A pool robot blows its filtered water out through a round opening on top. An impeller turns below it at 3,200 rpm, and this part keeps fingers and toys away from the blades.

Datum: the pump axis, with z = 0 on the seat in the painted upper hull.

- The seat's recess is 67 mm across, with an ear to each side that reaches 45 mm from the axis and is 14.4 mm wide.
- The hole in the seat is 63.2 mm across. Pilot holes for 2.9 mm tapping screws lie at x ±38.
- The duct below ends at z −3.3, with a bore of 63.6 mm.
- Blades turn below z −29.
- About 15 m³/h flows upward. If blocked, the part sees 0.04 bar, or about 11 N.
- No gap wider than 10 mm.
- It is seen from above, in sun and chlorinated water.
- 30,000 a year.

The part has to stop a finger and still pass 15 m³/h. Six straight bars at 9.4 mm pitch leave gaps of at most 8.1 mm. The bars are 2 mm thick at the foot, where they take about a fifth of the bore, and 9.5 mm deep, which makes them stiff against the 11 N. The 21 cm² left between them pass 15 m³/h at 2 m/s, a velocity head of 0.02 bar.

It is an ABS injection moulding, painted to match the hull. Bars and bore both open upward with draft, so the cavity forms every slot and no slide is needed.

The ring reaches 5.5 mm below the seat and 2.2 mm into the duct, with about 0.5 mm around it. The jet is thus led past the joint. A 2.2 mm flange fills the recess, and its two ears take the screws.

The model, in FreeCAD:

```python
"""Grille."""

import math
import FreeCAD as App
import Part
from FreeCAD import Vector

DRAFT = 0.6
SMALL_CLEAR = 3.2
SIDES = (1, -1)
GRILLE_R = 31.3
GRILLE_SCREW_X = 38
GRILLE_BARS = 6
BAR_PITCH = 9.4
Z = Vector(0, 0, 1)


def lean(height, angle=DRAFT):
    return height * math.tan(math.radians(angle))


def boss(at, d, length, axis=Z, draft=DRAFT):
    """A round boss, or cored pocket, that narrows as it runs along the axis."""
    return Part.makeCone(d / 2, d / 2 - lean(length, draft), length, Vector(*at), axis)


def grille_flange(grow, thickness):
    disc = Part.makeCylinder(GRILLE_R + grow, thickness)
    x, y = GRILLE_SCREW_X + 5 + grow, 5 + grow
    ears = Part.makeBox(2 * x, 2 * y, thickness, Vector(-x, -y, 0))
    corners = [e for e in ears.Edges if e.BoundBox.ZLength > thickness / 2]
    ears = ears.makeFillet(1.5 + grow, corners)
    return disc.fuse(ears).removeSplitter()


def grille_bar(y, z, height):
    """A bar across the opening, 2 wide at its foot, that narrows upwards."""
    foot, head = 1, 1 - lean(height, 2)
    profile = Part.makePolygon([
        Vector(-35, y - foot, z),
        Vector(-35, y + foot, z),
        Vector(-35, y + head, z + height),
        Vector(-35, y - head, z + height),
        Vector(-35, y - foot, z),
    ])
    return Part.Face(profile).extrude(Vector(70, 0, 0))


def make_grille():
    top, deep = 4, 9.5
    grille = grille_flange(1.7, 2.2).multiFuse([
        boss((0, 0, 0), 2 * GRILLE_R, top, draft=3),
        boss((0, 0, 0), 2 * GRILLE_R, deep - top, -Z, draft=1),
    ]).removeSplitter()

    opening = boss((0, 0, top), 2 * GRILLE_R - 3.6, deep, -Z, draft=1)
    # Turn the cone's seam into a bar, so that it doesn't split the wall between bars
    seam = math.degrees(math.asin(BAR_PITCH / 2 / (GRILLE_R - 1.8)))
    opening = opening.rotated(Vector(0, 0, 0), Z, seam)
    bars = [grille_bar((k - (GRILLE_BARS - 1) / 2) * BAR_PITCH, top - deep, deep) for k in range(GRILLE_BARS)]
    grille = grille.cut(opening.cut(bars))

    holes = [Part.makeCylinder(SMALL_CLEAR / 2, 3, Vector(s * GRILLE_SCREW_X, 0, 0)) for s in SIDES]
    return grille.cut(holes).removeSplitter()


result = make_grille()
Part.show(result)
```
